Between its two wheel doors a band saw's rising blade runs bare beside the column. Please guard it; fingers must not reach the teeth.

Origin: lower wheel's axis, in the blade's middle plane; x right, y back, z up.

- Blade: at x = -175.3, 4 to 16 mm wide about y = 0, teeth forward. A new loop goes in from the front with the guard in place.
- Shut doors cover z below 164 and above 457. Stay behind y = -25 in the lower one, y = -18 in the upper.
- Mounting faces, with M5 threads behind them: y = 15 at x = -157, z = 122; y = 35 at x = -157, z = 491.
- Lower hinge: face at y = 14 up to z = 150, with a screw head 8 mm across and 3 mm high at x = -181, z = 135.
- Upper hinge: from z = 470, screw heads forward to y = 23.6.
- Column: face at y = 39.

3,000 a year, indoors, in wood dust.

A channel open to the front lets the blade slip in through a 7.5 mm opening. From z = 167 to 444 its sides reach to y = -29, 21 mm ahead of the widest blade's teeth. Whether a slim finger still reaches them is to be tested. ISO 13857 asks for 80 mm behind a slot of 8 to 10 mm, and for 20 mm behind one of 6 to 8 mm, so the sides keep this distance with 1 mm to spare. An 8.4 mm opening with sides to y = -27, 19 mm ahead of the teeth, would fall 61 mm short. The opening and the sides both keep a little in hand: a moulded slot drawn at just 8 mm may come out wider, and the blade may run a little forward.

The guard runs from z = 108 to 505, so about 50 mm of each end lies behind a door. There the front steps back to y = -14 to clear the doors. But the upper door starts only at z = 457: from z = 444 up to there, the widest blade's teeth lie just 6 mm behind the open slot, where a fingertip may touch them. The guard's front can't rise to close this gap, as the door sweeps through it when it opens. So the upper door's designer is asked to carry that door's front face down to z = 447 between x = -185 and -146, staying ahead of y = -18. It then ends 3 mm above the guard's full front. Until the door has this, the gap stays open, and no saw may be delivered.

The back follows what stands behind it: y = 13.8 in front of the lower hinge, 27 along the column, and 21 at the top, 2.6 mm clear of the upper hinge's screw heads. A 10 mm round recess clears the lower hinge's screw.

Injection moulded ABS gives these steps and both ears in one piece, with walls of about 2 to 3 mm. Each ear is a cup 26 mm deep with a 3 mm floor for its screw. The upper cup also bridges the 14 mm between the channel's back and its mounting face.

The part in FreeCAD (millimetres):

```python
"""Column guard. A channel round the rising blade, open to the front; the origin lies on the lower wheel's axis."""

import math

import FreeCAD as App
import Part
from FreeCAD import Vector

DRAFT = 1
WHEEL_R = 175
WHEEL_CENTRES = 637
BLADE_T = 0.65
BLADE_X = WHEEL_R + BLADE_T / 2
TUB_FRONT = 15
DECK = 157
COVER_WALL = 2.5
COVER_BACK = 37.5
HINGE_X = -196
HINGE_SCREW_ZS = (-85, 0, 85)
FIXED_SCREW_OUT = 15
LOWER_HINGE_Z = 50
EAR_X, UPPER_EAR_Z, LOWER_EAR_Z, EAR_T = -157, -146, 122, 3
CHANNEL_STEP, CHANNEL_TOP, CHANNEL_FRONT, CHANNEL_PARTING, EAR_R, EAR_LENGTH = DECK + 10, WHEEL_CENTRES + UPPER_EAR_Z, -29, COVER_BACK - COVER_WALL, 13, 26
CHANNEL_BACKS, CHANNEL_NECK = (13.8, 27, 21), CHANNEL_TOP - 26
CHANNEL_EARS = ((LOWER_EAR_Z, TUB_FRONT, CHANNEL_BACKS[0]), (CHANNEL_TOP, CHANNEL_PARTING, CHANNEL_BACKS[2]))
LOWER_HINGE_SCREWS = [(HINGE_X + FIXED_SCREW_OUT, LOWER_HINGE_Z + z) for z in HINGE_SCREW_ZS]


def oblong(x0, x1, z0, z1, y, radius=0):
    """A rectangular wire at y; the radius rounds its two corners at x1."""
    if not radius:
        corners = [(x0, z0), (x1, z0), (x1, z1), (x0, z1), (x0, z0)]
        return Part.makePolygon([Vector(x, y, z) for x, z in corners])
    xc, low, high = x1 - radius, z0 + radius, z1 - radius
    k = radius * math.sqrt(0.5)
    a, b = Vector(x0, y, z0), Vector(xc, y, z0)
    c, d = Vector(x1, y, low), Vector(x1, y, high)
    e, f = Vector(xc, y, z1), Vector(x0, y, z1)
    return Part.Wire([
        Part.LineSegment(a, b).toShape(),
        Part.Arc(b, Vector(xc + k, y, low - k), c).toShape(),
        Part.LineSegment(c, d).toShape(),
        Part.Arc(d, Vector(xc + k, y, high + k), e).toShape(),
        Part.LineSegment(e, f).toShape(),
        Part.LineSegment(f, a).toShape(),
    ])


def prism(x0, x1, z0, z1, start, end, draft, radius=0):
    """An oblong extruded along y; it narrows from start to end."""
    inset = abs(end - start) * math.tan(math.radians(draft))
    wide = oblong(x0, x1, z0, z1, start, radius)
    narrow = oblong(x0 + inset, x1 - inset, z0 + inset, z1 - inset, end, radius - inset if radius else 0)
    return Part.makeLoft([wide, narrow], True, True)


def guard_back(inset, far):
    """The stepped back of the column guard seen from the side, closed at a far plane."""
    low, middle, high = CHANNEL_BACKS
    steps = ((low, 0), (low, CHANNEL_STEP - 0.5 + inset), (middle, CHANNEL_STEP + inset), (middle, CHANNEL_NECK - inset), (high, CHANNEL_NECK + 0.2 - inset), (high, WHEEL_CENTRES))
    corners = [(far, 0)] + [(y - inset, z) for y, z in steps] + [(far, WHEEL_CENTRES), (far, 0)]
    face = Part.Face(Part.makePolygon([Vector(-BLADE_X - 7, y, z) for y, z in corners]))
    return face.extrude(Vector(14, 0, 0))


def guard_channel():
    return prism(-BLADE_X - 6.4, 6.4 - BLADE_X, LOWER_EAR_Z - EAR_R - 1, CHANNEL_TOP + EAR_R + 1, CHANNEL_PARTING, CHANNEL_FRONT, DRAFT / 2)


def guard_ear(z, start, end, draft, left=4.6, r=EAR_R):
    return prism(left - BLADE_X, EAR_X + r, z - r, z + r, start, end, draft, r - 0.5)


x = -BLADE_X
guard = guard_channel().common(guard_back(0, CHANNEL_FRONT))
for end, step in ((0, CHANNEL_STEP), (WHEEL_CENTRES, CHANNEL_TOP - 47)):
    guard = guard.cut(prism(x - 9, x + 9, min(end, step), max(end, step), CHANNEL_FRONT, -14, DRAFT))  # clear of the doors
for z, face, back in CHANNEL_EARS:
    guard = guard.fuse(guard_ear(z, face, face - EAR_LENGTH, DRAFT / 2)).removeSplitter()
    guard = guard.cut(guard_ear(z, face - EAR_LENGTH, face - EAR_T, DRAFT, 6.6, EAR_R - COVER_WALL))
    guard = guard.cut(prism(x - 9, x + 5.1, z - 2 * EAR_R + 1, z + 2 * EAR_R, face, back, DRAFT))
    guard = guard.cut(Part.makeCylinder(5.5 / 2, EAR_T, Vector(EAR_X, face - EAR_T, z), Vector(0, 1, 0)))

screw_x, screw_z = LOWER_HINGE_SCREWS[-1]
guard = guard.cut(Part.makeCone(5, 5 - 5 * math.tan(math.radians(DRAFT)), 5, Vector(screw_x, TUB_FRONT, screw_z), Vector(0, -1, 0)))  # clear of the hinge's screw

inside = prism(x - 3.75, x + 3.75, 0, WHEEL_CENTRES, CHANNEL_FRONT, CHANNEL_PARTING, DRAFT / 2)  # the opening must stay under 8, to keep fingers from the teeth
guard = guard.cut(inside.common(guard_back(COVER_WALL, CHANNEL_FRONT)))

result = guard.removeSplitter()
Part.show(result)
```
